- This piece passes the push of a tensioning screw to one end of a track idler's axle. Two serve each idler.
- Datum: the idler's axis at mid-travel, and the outer face of the 8 mm track plate.
- An M10 × 45 bolt runs through the piece and a slot in the plate into the axle's end. At least 15 mm of it must enter the axle.
- The axle moves 20 mm forward or back along the slot.
- An M10 screw pushes rearward on the piece, level with the axis and 12 mm out from the plate.
- The screw's fixed lug begins 57 mm ahead of the axis.
- Load: 2.7 kN from the track at peak pull.
- Mud and water reach it. Make 40 a year.

A plain block does this job: 36 × 30 mm and 20 mm thick, laser-cut from S235 plate, with one drilled 11 mm hole for the bolt.

The thickness follows from the screw. Its 10 mm end spans 7 to 17 mm from the plate, so a 20 mm block catches all of it. With the 8 mm plate, 17 mm of the bolt is left for the axle.

The front face lies 18 mm ahead of the axis. At the forward end of travel it reaches 38 mm, still 19 mm short of the lug. Between hole and front face there are 12.5 mm of steel. The screw's end is chamfered to a flat of about 8 mm, which presses with 2,700 N / 50 mm² = 54 MPa; mild steel bears that without hardening. Zinc plating protects it. The corners are rounded to 3 mm.

The part in FreeCAD (millimetres):

```python
"""Tension block. x points forward and z along the idler's axis; z = 0 is mid-thickness, 10 mm out from the track plate."""

import FreeCAD as App
import Part
from FreeCAD import Vector

CLEAR = {3: 3.4, 4: 4.5, 5: 5.5, 6: 6.6, 8: 9, 10: 11, 12: 13.5}
TENSION_BLOCK = (36, 30, 20)


def plate(width, height, thickness, radius):
    block = Part.makeBox(width, height, thickness, Vector(-width / 2, -height / 2, -thickness / 2))
    corners = [e for e in block.Edges if e.BoundBox.ZLength > thickness / 2]
    return block.makeFillet(radius, corners)


def through(piece, d, points, thickness):
    """Holes through a plate that lies evenly about z = 0."""
    return piece.cut([Part.makeCylinder(d / 2, thickness, Vector(x, y, -thickness / 2)) for x, y in points])


piece = plate(*TENSION_BLOCK, 3)
piece = through(piece, CLEAR[10], [(0, 0)], TENSION_BLOCK[2])

result = piece
Part.show(result)
```
